At each shoulder of a waiter robot a fixed arm bolts to a welded cross beam. This part closes the beam's end and takes the arm. Sizes in mm, from the shoulder's axis.

1. Beam: square steel tube, 25.4 with a wall of 2.1, cut to lie flat against this part; its only other opening is a small vent.
2. Arm: a flange 52 fore and aft by 54 high and 4.76 thick, with four holes of 6.6 on a square of 36, and two holes of 5.1 for locating pins, 18 ahead and 18 behind.
3. Plastic arm cover: its walls stand 32 ahead and 32 behind. An M4 screw through the rear wall must find a thread 3.2 inside the flange's face, level with the axis.
4. Load: 15 N m about the axis from a full tray, and pulls of 50 N on the cover.
5. One part for left and right, 600 a year.

The arm's flange needs four M6 threads and two pins, so the part is a plate of the same 52 x 54 mm, laser-cut from 6.35 mm steel. That gives M6 about one diameter of thread.

Pins set the arm's angle, not the play of the screws. If they take the whole load, each carries 15 / 0.036 = 417 N, which is 21 MPa in a 5 mm pin. Their holes are 4.97 mm, for a press fit.

For the cover, two lugs 14 mm high reach out to 63.5 mm across, 0.2 mm short of each wall, so the screw pulls the wall against steel without bending it. Both lugs are tapped M4, 7 mm deep. Only the rear one is used. The front thread can be left out: turned half round, the part fits either shoulder without it.

An 8 mm hole in the middle vents the beam. Threads are cut and pin holes reamed after welding, since the heat would pull them out of place.

The model, in FreeCAD:

```python
"""Beam end. Its two lugs reach to the walls of the upper arm's cover. Both are tapped, and the cover's screw takes the rear one."""

import FreeCAD as App
import Part
from FreeCAD import Vector

SIDES = (-1, 1)  # fore and aft along x, up and down along y
HEAVY = 6.35
SHOULDER_PLATE, SHOULDER_HOLES, DOWEL, DOWEL_PRESS = (52, 54), (36, 36), (5, 10), 0.03  # dowels to ISO 2338
BEAM_LUGS, BEAM_LUG_THREAD = (63.5, 14, 2), 7  # length over both, width and corner; a screw from behind holds the upper arm's top to the rear one


def block(length, width, thick):
    """A box centred on the z axis, with its foot at z = 0."""
    return Part.makeBox(length, width, thick, Vector(-length / 2, -width / 2, 0))


def rounded_block(length, width, corner, thick):
    """The same with its upright edges rounded."""
    box = block(length, width, thick)
    upright = [e for e in box.Edges if e.BoundBox.ZLength > thick / 2]
    return box.makeFillet(corner, upright)


def shoulder_holes():
    return [(a * SHOULDER_HOLES[0] / 2, b * SHOULDER_HOLES[1] / 2) for a in SIDES for b in SIDES]


def shoulder_dowels():
    return [(s * SHOULDER_HOLES[0] / 2, 0) for s in SIDES]


def shoulder_plate(thick, hole, dowel):
    plate = rounded_block(*SHOULDER_PLATE, 6, thick)
    holes = [Part.makeCylinder(hole / 2, thick + 2, Vector(x, y, -1)) for x, y in shoulder_holes()]
    holes += [Part.makeCylinder(dowel / 2, thick + 2, Vector(x, y, -1)) for x, y in shoulder_dowels()]
    return plate.cut(holes)


def beam_lug_threads():
    """The mouth and the way of each."""
    return [(Vector(s * BEAM_LUGS[0] / 2, 0, HEAVY / 2), Vector(-s, 0, 0)) for s in SIDES]


end = shoulder_plate(HEAVY, 6, DOWEL[0] - DOWEL_PRESS)
lugs = rounded_block(*BEAM_LUGS, HEAVY).cut(block(*SHOULDER_PLATE, HEAVY))
end = end.fuse(lugs.Solids).removeSplitter()
end = end.cut([Part.makeCylinder(4 / 2, BEAM_LUG_THREAD, mouth, way) for mouth, way in beam_lug_threads()])
end = end.cut(Part.makeCylinder(8 / 2, HEAVY + 2, Vector(0, 0, -1)))  # vent

result = end
Part.show(result)
```
